We need the panel that closes one long side of a wafer-handling instrument. Drives and a sensor amplifier sit behind it, and a small fan keeps the case slightly below room pressure, so gaps matter.

It lies against the ends of two 10 mm thick end walls whose outer faces are 282 mm apart. The opening runs from the base plate (height 0) to the underside of the cover at 149 mm. Each wall has two M3 threads, 7 mm deep, in the middle of its thickness, at heights 16 and 129 mm. The base plate stands 3.5 mm out beyond the wall ends. Nothing may stick out past it, screw heads included.

Technicians take the panel off for service in a clean room, and the whole instrument is lifted by hand, so keep it light. 300 a year.

The threads are already in the walls, so a flat sheet is enough, with no flanges or bends. I take 2.5 mm 5052-H32, laser-cut to 282 × 149 mm. It weighs 282 × 149 × 2.5 mm³ × 2.68 g/cm³ = 0.28 kg; steel would be 0.82 kg.

The screw heads set the thickness. A countersink for M3 is 6.72 mm across and goes 1.66 mm deep, which leaves 0.84 mm of straight hole below it. A 1.5 mm sheet would be cut right through. Flush heads also keep everything 1 mm inside the base plate's edge.

The four holes stand 272 mm apart, 5 mm from the ends, on the middle of each wall. The sheet fills the full height of the opening so that little air leaks past, and it therefore has to be cut to a minus tolerance. The edges are tumbled and the sheet is anodised, so it sheds nothing.

CAD program (build123d, mm):

```python
"""Left panel, lying flat with its outer face up. y counts from the base plate's underside, so the brief's height 0 is at y = 8."""

from typing import NamedTuple
from build123d import *

LENGTH = 282
TOP = 160
BASE_T = 8
COVER_T, PANEL_T = 3, 2.5
WALL_T = 10
WALL_TOP = TOP - COVER_T
PANEL_SCREW_Z = (24, 137)
DOWN = (0, 0, -1)
PITCH = {2.5: 0.45, 3: 0.5, 4: 0.7, 5: 0.8, 6: 1}
TAP_DRILL = {2.5: 2.05, 3: 2.5, 4: 3.3, 5: 4.2, 6: 5}
CLEARANCE = {2.5: 2.9, 3: 3.4, 4: 4.5, 5: 5.5, 6: 6.6}
COUNTERSINK = {3: 6.72}
DOWEL_D = 3
PIN_PLAY, PIN_SLOT_L = 0.02, 4.5  # the slot for the second dowel of a pair
PIN_SLOT_W = DOWEL_D + PIN_PLAY
MID = Align.CENTER
HIGH = Align.MAX


class Holes(NamedTuple):
    """A pattern of equal holes: their mouths, and the way that they run."""
    name: str
    kind: str
    d: float
    at: list
    way: tuple
    depth: float
    blind: bool = False
    head_d: float = 0
    head_depth: float = 0  # of a counterbore; a countersink has none


def holes_and_slots(pairs):
    """The reamed holes, and each slot's mouth with its direction. It points at its hole, and so takes up the scatter of the dowels' distance."""
    firsts, seconds = pairs.at[::2], pairs.at[1::2]
    return pairs._replace(kind="ream", at=firsts), [(at, Vector(hole) - Vector(at)) for hole, at in zip(firsts, seconds)]


def countersunk(name, m, at, way, depth):
    return Holes(name, "drill", CLEARANCE[m], at, way, depth, False, COUNTERSINK[m])


def pilot(holes):
    """Diameter and depth of the drilling that comes before a tap or reamer."""
    d, more = (TAP_DRILL[holes.d], 2.5 * PITCH[holes.d]) if holes.kind == "tap" else (round(holes.d - 0.2, 1), 0.7)
    return d, holes.depth + more * holes.blind


PANEL_HOLES = countersunk("Walls", 3, [(s * (LENGTH - WALL_T) / 2, z, PANEL_T) for s in (-1, 1) for z in PANEL_SCREW_Z], DOWN, PANEL_T)


def mouths(holes, inward=0):
    """A frame at each hole, z pointing out of it."""
    return [Plane(Vector(p) + Vector(holes.way) * inward, z_dir=-Vector(holes.way)).location for p in holes.at]


def drill(*patterns):
    sunk = dict(align=(MID, MID, HIGH), mode=Mode.SUBTRACT)
    for holes in patterns:
        if holes.kind == "locate":
            holes, slots = holes_and_slots(holes)
            for at, along in slots:
                with BuildSketch(Plane(at, along, holes.way)) as s:
                    SlotOverall(PIN_SLOT_L, PIN_SLOT_W)
                extrude(s.sketch, holes.depth, dir=holes.way, mode=Mode.SUBTRACT)
        with Locations(*mouths(holes)):
            Cylinder(holes.d / 2, holes.depth, **sunk)
            if holes.blind and holes.kind != "drill":
                Cylinder(pilot(holes)[0] / 2, pilot(holes)[1], **sunk)
            if holes.head_depth:
                Cylinder(holes.head_d / 2, holes.head_depth, **sunk)
            elif holes.head_d:
                Cone(holes.d / 2, holes.head_d / 2, (holes.head_d - holes.d) / 2, **sunk)


def patch(x, y, r=0, mode=Mode.ADD):
    """A rectangle in a sketch, between pairs of coordinates; a single number is a width about the origin."""
    x, y = (sorted(v) if isinstance(v, tuple) else (-v / 2, v / 2) for v in (x, y))
    with Locations((sum(x) / 2, sum(y) / 2)):
        RectangleRounded(x[1] - x[0], y[1] - y[0], r, mode=mode) if r else Rectangle(x[1] - x[0], y[1] - y[0], mode=mode)


def side_panel():
    with BuildSketch() as s:
        patch(LENGTH, (BASE_T, WALL_TOP), 0.5)
    extrude(s.sketch, PANEL_T)
    drill(PANEL_HOLES)


with BuildPart() as p:
    side_panel()

result = p.part
```
